A quadcopter's circuit board carries motion sensors, and its rotors shake the frame at 370 to 510 Hz. Four of these pieces hang the board, with its cover, from the frame. Datum: the hole's centre at the board's underside.

- The board is 1 mm thick, with a 4.8 mm hole at each corner.
- A screw with a 3 mm shoulder runs through the hole. The shoulder sets 6 mm between the post's top, at z -2.5, and the screw's 5 mm washer face, at z 3.5.
- The four together carry about 12 g. They should ring at less than half the lowest rotor frequency.
- The board must not touch screw or post in flight.
- Each must go in from one side of the board and stay there before the screws are fitted.
- Needed: 40,000 a year.

Ringing under 185 Hz with only 3 g on each piece takes a very soft spring. A solid grommet would be too stiff, so I use hollow beads in silicone of 30 Shore A, compression moulded.

There is one bead on each side of the board, 6 mm across and 2.8 mm high. Free, the piece is 2 x 2.8 + 1 = 6.6 mm long. The 6 mm shoulder therefore squeezes each bead by 0.3 mm, and nothing rattles. The estimate is 175 Hz upright, which passes 1 / ((370/175)² - 1) = 0.29 of the shaking; it has to be tested.

The neck fills the 4.8 mm hole and has a 3.8 mm bore, so it stands 0.4 mm clear of the shoulder. Only the bead ends fit the shoulder, at 3 mm.

Both ends narrow to 4 mm, less than the hole, so a blunt pin can draw either one through. The beads strip off the mould's loose core.

The part in CadQuery (millimetres):

```python
"""Damper. Both ends are alike and narrower than the board's hole: a blunt pin in the bore draws the first bead through."""

import cadquery as cq

DAMPER_D = 6
DAMPER_HEAD = 2.8
DAMPER_NECK, DAMPER_NECK_BORE, DAMPER_TIP_D, DAMPER_ROOM = 4.8, 3.8, 4, 4.5
BEAD_WALL, BEAD_TOP, BEAD_TIP = 0.5, 1.9, 0.5
BOARD_T = 1
SHANK_D = 3


def turned(points):
    """A half section through (radius, z) points, to be revolved about z."""
    return cq.Workplane("XZ").polyline(points).close()


r, neck, tip, bore, room = DAMPER_D / 2, DAMPER_NECK / 2, DAMPER_TIP_D / 2, SHANK_D / 2, DAMPER_ROOM / 2
bead = [(neck, 0), (r - 0.15, 0), (r, 0.3), (r, BEAD_TOP), (tip + 0.05, DAMPER_HEAD - BEAD_TIP), (tip, DAMPER_HEAD), (bore + 0.1, DAMPER_HEAD), (bore, DAMPER_HEAD - 0.3),
        (bore, BEAD_TOP), (room, BEAD_TOP - 0.3), (room, BEAD_WALL + 0.2), (DAMPER_NECK_BORE / 2, BEAD_WALL)]
damper = turned([*[(x, BOARD_T + z) for x, z in bead], *[(x, -z) for x, z in reversed(bead)]]).revolve(360, (0, 0, 0), (0, 1, 0))

result = damper
```
